- Closes the rear of a robot's base and carries everything that plugs in there.
- Datum: the centre of the base's rear opening, 250 × 100 mm. Eight M5 threads lie round it, at 45 and 137 mm to each side and 61 mm up and down.
- Two connectors: cut-out 35 × 65 mm, M4 screws on 32 × 83 mm.
- A battery unit on its own 98 mm square lid: needs a 78 mm square opening and M4 screws on an 88 mm square.
- An air union with M20 × 1.5 thread, a 24 mm hexagon and a lock nut.
- An M6 earth screw with a lock nut.
- Inside, an earth bar, 90 × 10 mm, held by two M4 screws 78 mm apart. Round each screw it stands on a foot, 8 mm across and 1.5 mm high.
- Plugs are pulled by hand; coolant mist outside. 400 a year.

All the fittings have to be screwed on from one side or the other, often with no room for a nut, so the plate itself carries the threads. At 4 mm, S235 gives an M4 screw nearly six turns. The air union and the earth screw get fewer, but have lock nuts.

The plate is 292 × 140 mm and overlaps the opening by about 20 mm all round, which leaves a wide band for sealant and the eight screws. Laser cutting makes outline, windows and clearance holes; the threads are drilled and tapped.

The connectors sit side by side, 35 and 95 mm to one side, and the battery lid 78 mm to the other. Air and earth share the strip between them. The earth bar lies behind the connectors, above their cut-outs, close to the leads that it serves. It passes over the ends of the connectors' upper screws, and its feet keep it clear of them as long as they stand out by less than 1.5 mm.

The part in FreeCAD (millimetres):

```python
"""Connector plate."""

import FreeCAD as App
import Part
from FreeCAD import Vector

CLEAR = {3: 3.4, 4: 4.5, 5: 5.5, 6: 6.6, 8: 9, 10: 11, 12: 13.5, 16: 18}
UNION_THREAD = 20
BAR_AT = (65, 40)
BAR_HOLES = 78
PLATE_HALF, PLATE_Z, PLATE_THICK = 146, (14, 154), 4
CONNECTOR_Y = (95, 35)
CONNECTOR_CUT = (35, 65)
CONNECTOR_HOLES = (32, 83)
AIR_SPOT, EARTH_SPOT = (-10, 28), (-10, -8)
LID_Y = -78
LID_WINDOW = 78
LID_HOLES = 88


def oblong(x0, y0, x1, y1, r):
    """A block as thick as the plate, with its upright edges rounded."""
    block = Part.makeBox(x1 - x0, y1 - y0, PLATE_THICK, Vector(x0, y0, 0))
    upright = [e for e in block.Edges if e.BoundBox.ZLength > PLATE_THICK / 2]
    return block.makeFillet(r, upright)


def holes_at(spots, d):
    """Like holes through the plate. Threads are drawn at their major diameter."""
    return [Part.makeCylinder(d / 2, PLATE_THICK, Vector(x, y, 0)) for x, y in spots]


def corners_of(at, width, height):
    return [(at[0] + x * width / 2, at[1] + y * height / 2) for x, y in ((1, 1), (-1, 1), (-1, -1), (1, -1))]


def pair_of(at, dx, dy=0.0):
    return [(at[0] + k * dx / 2, at[1] + k * dy / 2) for k in (-1, 1)]


PLATE_SPOTS = [(y, z) for y in (-137, -45, 45, 137) for z in (-61, 61)]

CONNECTOR_TAPS = holes_at([s for y in CONNECTOR_Y for s in corners_of((y, 0), *CONNECTOR_HOLES)], 4)
LID_TAPS = holes_at(corners_of((LID_Y, 0), LID_HOLES, LID_HOLES), 4)
AIR_TAP = holes_at([AIR_SPOT], UNION_THREAD)
EARTH_TAP = holes_at([EARTH_SPOT], 6)
BAR_TAPS = holes_at(pair_of(BAR_AT, BAR_HOLES), 4)


def connector_plate_blank():
    """Outline and cut-outs"""
    half, (w, h) = (PLATE_Z[1] - PLATE_Z[0]) / 2, (v / 2 for v in CONNECTOR_CUT)
    windows = [oblong(y - w, -h, y + w, h, 3) for y in CONNECTOR_Y]
    windows.append(oblong(LID_Y - LID_WINDOW / 2, -LID_WINDOW / 2, LID_Y + LID_WINDOW / 2, LID_WINDOW / 2, 5))
    return oblong(-PLATE_HALF, -half, PLATE_HALF, half, 6), holes_at(PLATE_SPOTS, CLEAR[5]) + windows


outline, cuts = connector_plate_blank()
result = outline.cut(cuts + CONNECTOR_TAPS + LID_TAPS + AIR_TAP + EARTH_TAP + BAR_TAPS)
Part.show(result)
```
